- Closes the service window in the rear wall of a robot's electrics bay and carries two controls: an emergency stop button and a key switch.
- Datum: the window's centre, on the wall's outer face. The window is 424 mm wide and 130 mm high.
- The wall is steel, 600 mm wide, with M6 threads at ±275 mm across and ±100 mm up.
- Free height on the wall: from 127 mm below the datum to 122 mm above.
- Both controls need 22.3 mm holes. The stop button sits at 25 mm across and 43 mm up, the key switch at 140 and 3 mm. Nuts of 28 mm across flats go behind them.
- Hands strike the button and touch the edges. Rain, −30 to +45 °C; the bay is drained, not sealed.
- 100 a year.

A flat sheet is enough: the bay needn't be sealed, and the controls clamp themselves. I take 2 mm 5052-H32, which resists weather and is light to lift off. It is laser-cut, so a hundred a year need no tool and the control holes come in the same cut.

The sheet is 600 by 240 mm with 10 mm corners. It matches the wall's width and overlaps the window by 55 mm above and below. Both nuts lie inside the window.

The four screw holes are 7 mm for M6. Over 75 °C, aluminium moves about 0.5 mm against steel on the 550 mm between screws, and the holes allow 1 mm.

All outer edges are broken by 0.4 mm on both faces, since people reach here in a hurry. The sheet is powder-coated.

CAD program (build123d, mm):

```python
"""Rear cover."""

from build123d import *

BREAK = 0.4


def grid(xs, ys, z=0):
    return [(x, y, z) for x in xs for y in ys]


def both(v):
    return (-v, v)


END_Y = 300
PANEL_T = 2
END_COVER_H, END_COVER_Z = 240, 1042
STOP_AT = (25, 1085)
PLUG_AT = (140, 1045)
REAR_OPENINGS = [(22.3, STOP_AT), (22.3, PLUG_AT)]
END_SCREWS = grid(both(275), both(100))


def cut_rims(face):
    """The outline of a plate's face and its windows, without the round holes."""
    return [wire for wire in face.wires() if len(wire.edges()) > 1 or wire.is_same(face.outer_wire())]


def break_edges(plate, size=BREAK):
    """Chamfers those rims on both faces of the plate that is being built."""
    chamfer([edge for face in plate.faces().filter_by(Plane.XY) for wire in cut_rims(face) for edge in wire.edges()], size)


def end_cover_face(openings):
    with BuildSketch() as face:
        RectangleRounded(2 * END_Y, END_COVER_H, 10)
        with Locations(*END_SCREWS):
            Circle(3.5, mode=Mode.SUBTRACT)
        for d, (across, height) in openings:
            with Locations((across, height - END_COVER_Z)):
                Circle(d / 2, mode=Mode.SUBTRACT)
    return face.sketch


with BuildPart() as cover:
    extrude(end_cover_face(REAR_OPENINGS), PANEL_T)
    break_edges(cover)

result = cover.part
```
